In a gas-filled 12 kV switchgear tank, this body can carry three interrupters, 68 mm thick and 165 mm high, on copper contacts fixed in it, insulated for 75 kV impulse. From its front face and the interrupters' feet, these stand 137, 297 and 457 mm back; a breaker shaft runs front to back 46 mm right and 377 mm up, in 34 and 28 mm bushes either side of the middle phase, a blade shaft 58 mm right and 245 mm down, with 36 and 21.7 mm journals, and 30 x 10 mm busbars 175 mm up, 35 mm behind each pole. A 45 mm beam above slides 12 mm and presses them with 4.65 kN, a fault pushes the blade packs, 20 mm thick and 215 mm long, sideways with 3.1 kN/m, M8 bolts 28 mm above each shaft hold it, and 1,200 are needed a year.

One epoxy casting, made under pressure round the three copper contacts, holds shafts and poles in place.

Two end walls of 15 mm and two fins make a room for each phase. The fins are 10 mm thick and part the poles, which have only 160 - 68 = 92 mm of gas between them. They also carry the breaker shaft's bushes, so the contact force runs through them to the floor: beside a bush, 4,650 / 2 / (33 x 9) = 8 MPa.

A shelf with 69 mm holes steadies the interrupters near their tops. Slots 45.4 mm wide guide the beam, and windows hold the busbars. At the blade shaft, a brace has notches of 20.4 mm, which stop each blade pack from bending sideways: 3.1 x 215 mm = 670 N.

The rooms are open to both sides and widen by 0.5° from a parting plane, so the mould opens sideways.

CAD program (CadQuery, mm):

```python
"""Skeleton. Carries three poles and both shafts; its fins part the phases. About the pole line, at the bottles' feet, from its front face."""

import math
import cadquery as cq

CLEAR = {5: 5.5, 6: 6.6, 8: 9, 10: 11}
MAIN = (56, 1412)
ISOLATE_PORT = (68, 1023)
HOUSING_Y = (222, 275)
HOUSING_BOLT = 28
PHASE_PITCH, POLE_U = 160, 10
PHASE_Y = [412 + k * PHASE_PITCH for k in range(3)]
BAR_W = 30
BAR_T = 10
BOTTLE_Z = 1035
BOTTLE_D = 68
GAP, WIPE = 9, 3
BUS_Z = 1210
BUS_BACK = 35
BEAM_W = 45
BEAM_H = 40
CONTACT_D, CONTACT_H, CONTACT_ARM = 40, 24, 16
TONGUE_X, TONGUE_ROOT, TONGUE_L = ISOLATE_PORT[0] - POLE_U, -CONTACT_H - 4, 27
BEAM_Z = MAIN[1] - (GAP + WIPE) / 2
BEAM_ROOM = 1
PIVOT = (68, 790)
BLADE_T = 5
SKELETON_BACK = 812
FIN_T = 10
END_T = 15
TAIL_D = 22
BLADE_HUB = 36
BUSH_L = 20
BUSHES = [(30, 34), (25, 28)]
BUSH_Y = [PHASE_Y[1] - (PHASE_PITCH - FIN_T) / 2 - BUSH_L, PHASE_Y[1] + (PHASE_PITCH - FIN_T) / 2]


def rel(place, origin):
    return place[0] - origin[0], place[1] - origin[1]


def off(place, across, up):
    return place[0] + across, place[1] + up


MAIN_BAR = 32


def front(y):
    """Sketches on it are in (u, z); a negative amount extrudes backward."""
    return cq.Workplane("XZ", origin=(0, y, 0))


def boss(d, y0, y1, *places):
    """Round, along y, at places (u, z)."""
    return front(y0).pushPoints(places).circle(d / 2).extrude(y0 - y1)


def make_service_contact():
    """A forging, cast into the skeleton's floor. The bottle screws on the stud of its head; the blades run on to the wedge of its tongue."""
    tongue, root = TONGUE_X, TONGUE_ROOT
    left, right = tongue - BAR_W / 2, tongue + BAR_W / 2
    arm = (
        cq.Sketch()
        .polygon([(-8, -5), (-8, -CONTACT_H), (left - 2, -CONTACT_H), (left - 2, root - TONGUE_L), (right + 2, root - TONGUE_L), (right + 2, -5), (-8, -5)])
        .vertices("not (>X and >Y)")
        .fillet(3)
        .reset()
        .vertices(">X and >Y")
        .fillet(8)
        .reset()
    )
    head = (
        cq.Sketch()
        .polygon([(0, 0), (0, 2 - CONTACT_H), (CONTACT_D / 2, 4 - CONTACT_H), (CONTACT_D / 2, 0), (0, 0)])
        .vertices(">X and (not >Y)")
        .chamfer(2)
        .reset()
    )
    contact = front(0).placeSketch(arm).extrude(CONTACT_ARM / 2, taper=4).mirror("XZ", union=True)
    return contact.union(front(0).placeSketch(head).revolve(360, (0, 0, 0), (0, 1, 0)))


y0, parting, lean = HOUSING_Y[1], 50, math.tan(math.radians(0.5))
poles, back = [y - y0 for y in PHASE_Y], SKELETON_BACK - y0
main, pivot = rel(MAIN, (POLE_U, BOTTLE_Z)), rel(PIVOT, (POLE_U, BOTTLE_Z))
bus, beam, top = BUS_Z - BOTTLE_Z, BEAM_Z - BOTTLE_Z, main[1] + 42
upper = [(90, top), (-40, top), (-40, 290), (-85, 240), (-85, 130), (-55, 100), (-55, -50)]
walls = [END_T, *[y + (PHASE_PITCH + s * FIN_T) / 2 for y in poles[:2] for s in (-1, 1)], back]


def drafted(x0, x1, a, b, way):
    return [(x, v + s * way * lean * abs(x - parting)) for v, s in ((a, 1), (b, -1)) for x in (x0, parting, x1)[::s]]


end = (
    front(0)
    .polyline(upper + [(22, -70), (22, pivot[1] - 34), (108, pivot[1] - 34), (108, pivot[1] + 25), (90, pivot[1] + 60)])
    .close()
    .extrude(-END_T)
    .edges("|Y")
    .fillet(12)
)
middle = front(END_T).polyline(upper + [(90, -50)]).close().extrude(END_T - back).edges("|Y").fillet(12)
skeleton = middle.union(end).union(end.translate((0, back, 0)))

# a room for each phase
for a, b in zip(walls[::2], walls[1::2]):
    skeleton = skeleton.cut(cq.Workplane("XY").polyline(drafted(-90, 95, a, b, -1)).close().extrude(top, both=True))

# floor, and the shelf that steadies the bottles
for slab in ((-36, 82, TONGUE_ROOT, -1), (-45, 55, bus - 45, bus - 35)):
    skeleton = skeleton.union(
        front(1).polyline(drafted(*slab, 1)).close().extrude(-back - 1).edges("|Y and (<X or >X)").fillet(3)
    )

# saddles for the busbars
for y in poles:
    y_near, y_far = y + BUS_BACK - 24, y + PHASE_PITCH / 2 + 2
    saddle = (
        cq.Workplane("YZ", origin=(35, 0, 0))
        .center((y_near + y_far) / 2, bus - 13)
        .rect(y_far - y_near, 54)
        .extrude(10)
        .edges("|X")
        .fillet(3)
    )
    slot = cq.Workplane("YZ", origin=(35, y + BUS_BACK, bus + 0.15)).rect(BAR_W + 0.6, BAR_T + 0.3).extrude(10)
    skeleton = skeleton.union(saddle.cut(slot))

# a brace, whose notches hold each riser and its blades against the short-circuit force
brace_x = pivot[0] + BLADE_HUB / 2 + 1
brace = cq.Workplane("XY", origin=((brace_x + 105) / 2, back / 2 + 1, pivot[1])).box(105 - brace_x, back, 30)
notches = (
    cq.Workplane("XY", origin=(0, 0, pivot[1]))
    .pushPoints([(pivot[0], y) for y in poles])
    .rect(2 * 29, BAR_T + 2 * BLADE_T + 0.4)
    .extrude(15, both=True)
)
skeleton = skeleton.union(brace.cut(notches))

for y in BUSH_Y:
    skeleton = skeleton.union(boss(46, y - y0, y - y0 + BUSH_L, main))

bottles = cq.Workplane("XY", origin=(0, 0, 1)).pushPoints([(0, y) for y in poles]).circle((BOTTLE_D + 1) / 2).extrude(bus - 1)
skeleton = skeleton.cut(bottles)

# guides the beam
guide_z = beam - BEAM_H / 2 - BEAM_ROOM
guide = cq.Workplane("XY", origin=(0, END_T + 1, guide_z)).box(BEAM_W + 0.4, back - 1, top - guide_z, centered=(True, False, False))
skeleton = skeleton.cut(guide)

skeleton = skeleton.cut(boss(BLADE_HUB + 0.3, 0, END_T, main, pivot))
for y, (_, outside) in zip(BUSH_Y, BUSHES):
    skeleton = skeleton.cut(boss(outside + 0.1, y - y0, y - y0 + BUSH_L, main))
skeleton = (
    skeleton.cut(boss(MAIN_BAR, back - 1, back + END_T, main))
    .cut(boss(TAIL_D, back, back + END_T, pivot))
    .cut(boss(CLEAR[8], 0, END_T, off(main, 0, HOUSING_BOLT), off(pivot, 0, HOUSING_BOLT)))
)

contact = make_service_contact()
for y in poles:
    skeleton = skeleton.cut(contact.translate((0, y, 0)))

result = skeleton
```
